A patrol robot's battery is changed through a door in the side of its sheet-metal tub. It needs something to slide on, one piece near each side, 120 pieces a year.

The battery weighs 3.1 kg and measures 230 mm along its path, 150 mm across and 72 mm high. Its lower edges are rounded to 3 mm. At rest it lies in the middle of the tub, which is 304 mm long inside. The door's sill is 9.7 mm above the tub's floor, and the battery must not catch on it going in or out. The floor is 2.28 mm aluminium and can be reached from below.

The battery's plastic case shouldn't be scratched, and nobody will grease anything. Room temperature is 5 to 40 °C.

Acetal slides dry on a plastic case and doesn't scratch it, so a plain bar does the job. The load is only about 15 N a runner.

Height matters most. At 10 mm the runner's top lies 0.3 mm above the sill, so on its way out the battery passes over the sill without a step to catch on. On its way in it meets a step of 0.3 mm at the runner's end, and its 3 mm rounded edge rides up over that. The length follows from the path: between the battery at rest and the door's wall there are 37 mm, and 262 mm covers the battery's 230 and most of that gap. The battery is therefore carried almost from the sill. The width of 12 mm leaves 4 mm of plastic on each side of an M4 thread.

I cut it by laser from 10 mm sheet, with 3 mm corners. Two M4 holes, 202 mm apart, are tapped right through. Screws come up through the tub's floor and end below the top, so no head stands in the battery's way.

The model, in CadQuery:

```python
"""Battery runner."""

import cadquery as cq

RUNNER = (262, 12, 10)

length, width, t = RUNNER

result = (
    cq.Workplane("XY")
    .box(length, width, t, centered=(True, True, False))
    .edges("|Z")
    .fillet(3)
    .faces(">Z")
    .workplane(origin=(0, 0, t))
    .rarray(length - 2 * 30, 1, 2, 1)
    .hole(4)
)
```
